A 0.5 mm braided cord runs along the inside of a glove finger and pulls it closed. Please design what ties its end to the fingertip. The cord ends in a spliced eye, which should sit about 10 mm beyond the last finger joint. From there the fingertip goes on to 33 mm from the joint, and its gripping side is 1 mm suede, about 19 mm wide between seams. The pull is 14 N in use and 50 N at proof, toward the palm. The wearer may feel nothing in the finger, so nothing hard or lumpy may lie against the skin. It gets sweaty. We need 800 a year, fitted by hand while the finger is turned inside out.

A ring or a knot would be a hard lump on skin that can't report it, so the anchor is a piece of soft UHMWPE webbing, which sweat doesn't rot, 6 mm wide and 0.5 mm thick, cut to length and folded into a loop round a wire.

The loop has an inner radius of 0.5 mm, enough to pass the 0.5 mm cord, whose eye is then spliced round it, and is 2 mm thick over all. Behind it the lower leg climbs at 25° to meet the upper one, so toward the fingertip the 2 mm eases to the 1 mm of the two legs. Both legs then lie together for 6 mm, which leaves room for a box stitch of 4 × 4 mm through them and the suede. The upper leg goes on alone for 3 mm and is stitched down there. It ends 21.5 mm from the joint, well short of the fingertip.

If both legs ended there together, they would leave a 1 mm step of cut edges under the pulp that grips. So the lower leg ends 3 mm sooner, 18.5 mm from the joint, and the webbing ends in two steps of 0.5 mm. Both ends are cut cold, since a melted end is hard.

At 50 N the two legs of the loop carry 50 / (2 × 6 × 0.5) = 8.3 MPa, which is little for webbing. The stitching is what the proof pull really tests. With 2 mm stitches the box has 16 / 2 = 8 round its edge, which take 50 / 8 = 6.3 N each if they share the pull evenly.

The part in build123d (millimetres):

```python
"""Tip anchor. Webbing, folded into a loop, with both its legs box-stitched to the suede. The cord's spliced eye goes through the loop.
The origin is at the upper leg's cut end, 21.5 mm beyond the last finger joint, on the underside of the upper leg; x points to the joint and z to the suede."""

import math
from build123d import *

TAPE = 0.5  # thickness of the webbing
EASE = 0.05  # gap drawn between the two legs
ANCHOR_WIDTH = 6
ANCHOR_LAP = 9  # from the ramp to the upper leg's end
ANCHOR_STEP = 3  # how much sooner the lower leg ends; both ends are cut cold
ANCHOR_LOOP = 0.5
ANCHOR_RAMP = 25


def spot(frame, x=0.0, y=0.0, z=0.0):
    return (frame * Pos(x, y, z)).position


def strip(run, thick):
    """The section of a strip that starts at the origin along x, its underside on y = 0.
    run: flat, (angle, inner radius), flat, ...; a positive angle turns toward y."""
    at, under, over = Pos(), [], []
    for step in run:
        if isinstance(step, tuple):
            angle, radius = step
            centre = radius + thick if angle > 0 else -radius
            places = [at * Pos(0, centre) * Rot(0, 0, angle * f) * Pos(0, -centre) for f in (0, 0.5, 1)]
            edge = Edge.make_three_point_arc
        else:
            places, edge = [at, at * Pos(step, 0)], Edge.make_line
        under.append(edge(*(p.position for p in places)))
        over.append(edge(*(spot(p, 0, thick) for p in places)))
        at = places[-1]
    return Face(Wire([*under, Edge.make_line(under[-1] @ 1, over[-1] @ 1), *over[::-1], Edge.make_line(over[0] @ 0, under[0] @ 0)]))


def anchor_run():
    """The tip anchor's way: along the suede, round its loop, up a ramp, and back under itself."""
    angle, reach = math.radians(ANCHOR_RAMP), 2 * ANCHOR_LOOP + TAPE
    ramp = (reach * math.cos(angle) - TAPE - EASE) / math.sin(angle)
    return [ANCHOR_LAP + reach * math.sin(angle) + ramp * math.cos(angle), (-180 - ANCHOR_RAMP, ANCHOR_LOOP), ramp, (ANCHOR_RAMP, ANCHOR_LOOP), ANCHOR_LAP - ANCHOR_STEP]


run = anchor_run()
width = ANCHOR_WIDTH

with BuildPart() as part:
    with BuildSketch(Plane.XZ):
        add(strip(run, TAPE))
    extrude(amount=width / 2, both=True)

result = part.part
```
